Holds the fixed half of a throttle's angle sensor inside a turning hub. Depths run from the underside of the sensor's circuit board.

- Hub: 13.6 mm bore, mouth at 8, turning through 88°; its magnet ring lies at 8 to 13
- A shaft's end turns at 14
- A gear wheel turns below the holder at 2 to 7, its teeth reaching to 7 mm below the hub's axis
- Two soft-steel stator halves, 5 mm radius, 3 mm thick, 1.9 mm apart, to sit within the magnet ring
- Two Hall ICs, 4.1 x 1.5 x 4 mm, side by side at ±2.35 mm in that gap, with leads up to the board
- Board screws: 2.2 mm, at ±8.5 mm across and 3 mm up from the hub's axis
- The ICs will be potted once they and the holder are on the board, which covers the holder's top
- -30 to 120 °C, engine vibration
- Volume: 200,000 a year

The stator must sit in the middle of the magnet ring and nothing may touch the hub. A tube 12 mm across leaves about 0.8 mm all round. It is 12 mm long, which puts the stator at 9 to 12 mm depth, 1 mm inside the ring at each side, and keeps 2 mm from the shaft's end. The gear wheel's teeth pass just under 1 mm below the tube.

I mould it in PBT-GF30 straight over the two stator halves, because the 1.9 mm gap between them sets the signal and the mould holds it better than assembly would. Resin 1 mm thick surrounds them, with 1.2 mm behind.

A slot of 9.2 x 1.9 mm takes both ICs with 0.2 mm all round for potting. Above it the tube opens to nearly 10 mm for the leads. The slot runs right through, and its far end must stay open: the board shuts the tube's top, so the potting is poured in at the far end, with the board underneath.

A 1.5 mm flange with two 2.4 mm holes shares the board's screws.

The part in CadQuery (millimetres):

```python
"""Sensor holder. z runs up the hub's axis from the tube's far end; the board's underside is at z = 12, so depth is 12 - z."""

import math

import cadquery as cq

COVER_X = 65
BOARD_H = 13
BOARD_HOLE = 2.4
BOARD_SCREWS = [(-8.5, 3), (8.5, 3)]
HALLS = (-2.35, 2.35)
HALL_SIZE = (4.1, 1.5, 4.05)
HOLDER_X, HOLDER_R, HOLDER_FLANGE, STATOR_R, STATOR_T, STATOR_GAP = 66, 6, 1.5, 5, 3, 1.9
HOLDER_L = COVER_X + BOARD_H - HOLDER_X


def drafted(r, length, draft):
    """A disc sunk from the top of the holder, narrowing as it goes."""
    r_end = r - length * math.tan(math.radians(draft))
    cone = cq.Solid.makeCone(r_end, r, length, pnt=cq.Vector(0, 0, HOLDER_L - length))
    return cq.Workplane(obj=cone)


def oblong(x0, x1, y0, y1, height):
    return (
        cq.Workplane("XY")
        .center((x0 + x1) / 2, (y0 + y1) / 2)
        .rect(x1 - x0, y1 - y0)
        .extrude(height)
    )


def make_stator_half():
    return (
        cq.Workplane("XY")
        .circle(STATOR_R)
        .extrude(STATOR_T)
        .intersect(oblong(-STATOR_R, STATOR_R, STATOR_GAP / 2, STATOR_R + 1, STATOR_T))
        .edges("|Z")
        .fillet(0.8)
    )


def holder_flange():
    plate = oblong(-11, 11, -1, HOLDER_R + 0.5, HOLDER_FLANGE).edges("|Z").fillet(2.5)
    return (
        cq.Workplane("XY")
        .circle(HOLDER_R + 0.2)
        .extrude(HOLDER_FLANGE)
        .union(plate)
        .translate((0, 0, HOLDER_L - HOLDER_FLANGE))
    )


def holder_room():
    return (
        cq.Workplane("XY")
        .rect(2 * HALLS[1] + HALL_SIZE[0] + 0.4, STATOR_GAP)
        .extrude(HOLDER_L)
        .union(drafted(HOLDER_R - 1.1, HOLDER_L - STATOR_T - 1.2, 0.6))
    )


screw_holes = cq.Workplane("XY").pushPoints(BOARD_SCREWS).circle(BOARD_HOLE / 2).extrude(HOLDER_L)
stator_half = make_stator_half()

holder = (
    holder_flange()
    .cut(screw_holes)
    .union(drafted(HOLDER_R + 0.1, HOLDER_L, 0.6))
    .cut(holder_room())
)
for turn in (0, 180):
    holder = holder.cut(stator_half.rotate((0, 0, 0), (0, 0, 1), turn))

result = holder
```
